Two of these hang a drone's battery box under its frame, so 240 are needed a year. Take x along the craft, y outward and z from the arms' axis, all from the centre. The frame's underside is at z -31, with screws at x ±25, y 103. The wall's outer face must lie at y 112.5, between box ends at x ±118. The floor's nuts are at x 0 and ±104.5, z -219.5. The front end is screwed on from outside at x 104.5, z -122, and either side may be the left one. A sensor shelf is screwed on from outside at x -34 and -6, z -130. Leg sockets fill x 69 to 115 on both sides of the middle, down to z -81. In a hard landing each side carries 224 N from the packs. Outdoor use.

The leg sockets leave only the middle free near the frame, so the side is a low wall with one strap going up. It is laser cut from 1.5 mm 5052, which takes a tight bend, and has a single fold.

The wall runs from z -226 to -110 and is 229 mm long. The strap is 80 mm wide and clears the sockets by 29 mm. Its top folds inward as a 17.5 mm flange with two 4.5 mm holes. The load acts 8.75 mm from the screws: 224 x 8.75 / 26.6 mm³ = 74 MPa in the flange across its two holes, well within this alloy.

Radii of 10 mm ease the corners where strap meets wall. Floor holes are plain 4.5 mm. The upper holes are 5.4 mm for clinch nuts, because their screws come from outside and nobody can hold a nut behind a pack. Holes for the front end stand at both ends of the wall, so one part serves left and right. Six upright slots pierce the wall.

The part in FreeCAD (millimetres):

```python
"""Box side."""

import FreeCAD as App
import Part
from FreeCAD import Vector

CLEAR = {2.5: 2.9, 3: 3.4, 4: 4.5, 5: 5.5, 6: 6.6, 8: 8.4}  # clearance holes
PLATE_T, SHEET_T = 2, 1.5
CORE = 29  # half the room between the plates
DECK = CORE + PLATE_T
BOX_POST = (25, 103)
BOX_X = 118
BOX_Y = 114
BOX_BOTTOM = -226
BOX_SIDE_TOP = -110
BEND_R = 1.5
STRAP_W = 80
STRAP_FLANGE = 17.5
SIDE_Y = BOX_Y - SHEET_T  # outer face of a side
SIDE_X = BOX_X - 3.5
BOX_SCREW_X, BOX_SCREW_Z, CLINCH_HOLE = 104.5, (-219.5, -122), 5.4
SIDE_SLOT_X, SIDE_SLOT_Z, SIDE_SLOT = (18, 56, 86), -166, (60, 8)
SHELF_X = -20
SHELF_Z = (-150, -110)
SHELF_SCREW_PITCH = 28


def bent_edge():
    """The strap's bend and the flange that it leads to."""
    y, z = SIDE_Y - BEND, -DECK - BEND  # axis of the bend
    diagonal = Vector(0, 1, 1).normalize()
    axis = Vector(-STRAP_W / 2, y, z)
    flange_top = Vector(-STRAP_W / 2, SIDE_Y - STRAP_FLANGE, -DECK)
    flange_bottom = flange_top - Vector(0, 0, SHEET_T)
    inner_start, inner_end = axis + Vector(0, 0, BEND_R), axis + Vector(0, BEND_R, 0)
    outer_start, outer_end = axis + Vector(0, BEND, 0), axis + Vector(0, 0, BEND)
    section = Part.Wire([
        Part.LineSegment(flange_top, flange_bottom).toShape(),
        Part.LineSegment(flange_bottom, inner_start).toShape(),
        Part.Arc(inner_start, axis + diagonal * BEND_R, inner_end).toShape(),
        Part.LineSegment(inner_end, outer_start).toShape(),
        Part.Arc(outer_start, axis + diagonal * BEND, outer_end).toShape(),
        Part.LineSegment(outer_end, flange_top).toShape(),
    ])
    return Part.Face(section).extrude(Vector(STRAP_W, 0, 0))


def holes(places, diameter):
    return [Part.makeCylinder(diameter / 2, SHEET_T + 2, Vector(x, SIDE_Y + 1, z), Vector(0, -1, 0)) for x, z in places]


def slot(x, z, length, width):
    """An upright slot through the side, centred on x and z."""
    r = width / 2
    run = length / 2 - r
    y = SIDE_Y + 1
    a, b = Vector(x - r, y, z - run), Vector(x + r, y, z - run)
    c, d = Vector(x + r, y, z + run), Vector(x - r, y, z + run)
    profile = Part.Wire([
        Part.Arc(a, Vector(x, y, z - length / 2), b).toShape(),
        Part.LineSegment(b, c).toShape(),
        Part.Arc(c, Vector(x, y, z + length / 2), d).toShape(),
        Part.LineSegment(d, a).toShape(),
    ])
    return Part.Face(profile).extrude(Vector(0, -SHEET_T - 2, 0))


BOX_SCREWS = [(x, z) for x in (-BOX_SCREW_X, BOX_SCREW_X) for z in BOX_SCREW_Z] + [(0, BOX_SCREW_Z[0])]
SHELF_SCREWS = [(SHELF_X + x, sum(SHELF_Z) / 2) for x in (-SHELF_SCREW_PITCH / 2, SHELF_SCREW_PITCH / 2)]
BEND = BEND_R + SHEET_T  # outer radius of a bend


def side_flat():
    """The flat of a box side below its bend, in x and z: a low wall with a strap that reaches up to the frame."""
    inner_y = SIDE_Y - SHEET_T
    wall = Part.makeBox(2 * SIDE_X, SHEET_T, BOX_SIDE_TOP - BOX_BOTTOM, Vector(-SIDE_X, inner_y, BOX_BOTTOM))
    wall = wall.makeFillet(2, [e for e in wall.Edges if abs(e.Length - SHEET_T) < 1e-6])
    strap = Part.makeBox(STRAP_W, SHEET_T, -DECK - BEND - BOX_SIDE_TOP, Vector(-STRAP_W / 2, inner_y, BOX_SIDE_TOP))
    flat = wall.fuse(strap).removeSplitter()
    corners = [
        e for e in flat.Edges
        if abs(abs(e.CenterOfMass.x) - STRAP_W / 2) < 1e-4 and abs(e.CenterOfMass.z - BOX_SIDE_TOP) < 1e-4
    ]
    flat = flat.makeFillet(10, corners)
    cuts = [slot(way * x, SIDE_SLOT_Z, *SIDE_SLOT) for x in SIDE_SLOT_X for way in (-1, 1)]
    cuts += holes([p for p in BOX_SCREWS if p[1] == BOX_SCREW_Z[0]], CLEAR[4])
    cuts += holes([p for p in BOX_SCREWS if p[1] == BOX_SCREW_Z[1]] + SHELF_SCREWS, CLINCH_HOLE)
    return flat.cut(cuts)


side = side_flat().fuse(bent_edge()).removeSplitter()
side = side.cut([
    Part.makeCylinder(CLEAR[4] / 2, SHEET_T + 2, Vector(x, BOX_POST[1], -DECK - SHEET_T - 1))
    for x in (-BOX_POST[0], BOX_POST[0])
])

result = side
Part.show(result)
```
